A toy robot's two eyes are dishes 32 mm across, wider together than the 31.8 mm body that has to carry them. This part holds them side by side, with their centres 72 mm apart and level. The body offers a flat front with two rows of four studs, 4.88 mm in diameter and 1.7 mm high on an 8 mm pitch. Each dish has a round socket for one such stud. A child presses the dishes on with about 10 N each while the part is already on the body, and takes everything apart again. Yearly need: 50,000.

Eyes 72 mm apart on an 8 mm pitch are nine pitches, so a plate of 2 x 10 studs carries them on its end studs. It measures 79.8 x 15.8 x 3.2 mm, 0.1 mm inside the grid all round.

Each eye overhangs the body's edge by 20 mm. Pressing it on bends the plate by 10 x 20 = 200 N mm. The hollow section, with a 1.1 mm roof and 1.5 mm walls, has a modulus of about 7.1 mm³, so the stress is 28 MPa. ABS bears that and keeps its grip. The push also pries at the studs with 200/16 = 12.5 N, to be tested.

Nine tubes of 6.51 mm stand along the middle underneath, and grip the body's studs between themselves and the walls. Dimples under the studs keep the plastic about 1.1 mm thick there, against sink marks. Everything draws in one direction, so a plain two-plate mould is enough.

The model, in CadQuery:

```python
"""Eye bar."""

import cadquery as cq

PITCH = 8
PLATE = 3.2
GAP = 0.1  # every outline stands this far inside the grid
STUD_D, STUD_H, STUD_EDGE = 4.88, 1.7, 0.2
SOCKET_D = 4.8  # what grips a stud
TUBE_D = 6.51
DIMPLE_D, DIMPLE_END_D = 2.6, 2.4  # cores out a closed stud from below
WALL = PITCH / 2 - GAP - SOCKET_D / 2
ROOF = 1.1
DRAFT = 0.6

nx = 10
ny = 2
height = PLATE

length, width = nx * PITCH - 2 * GAP, ny * PITCH - 2 * GAP
depth = height - ROOF

body = cq.Workplane("XY").rect(length, width).extrude(height, taper=DRAFT)
cavity = cq.Workplane("XY").rect(length - 2 * WALL, width - 2 * WALL).extrude(depth)
tubes = (
    cq.Workplane("XY")
    .rarray(PITCH, PITCH, nx - 1, 1)
    .circle(TUBE_D / 2)
    .circle(SOCKET_D / 2 - GAP)
    .extrude(depth)
)
studs = (
    cq.Workplane("XY", origin=(0, 0, height))
    .rarray(PITCH, PITCH, nx, ny)
    .circle(STUD_D / 2)
    .extrude(STUD_H)
    .faces(">Z")
    .edges()
    .fillet(STUD_EDGE)
)
dimple = cq.Solid.makeCone(DIMPLE_D / 2, DIMPLE_END_D / 2, STUD_H)
dimples = (
    cq.Workplane("XY", origin=(0, 0, depth))
    .rarray(PITCH, PITCH, nx, ny)
    .eachpoint(lambda loc: dimple.moved(loc))
)

result = body.cut(cavity).union(tubes).union(studs).cut(dimples)
```
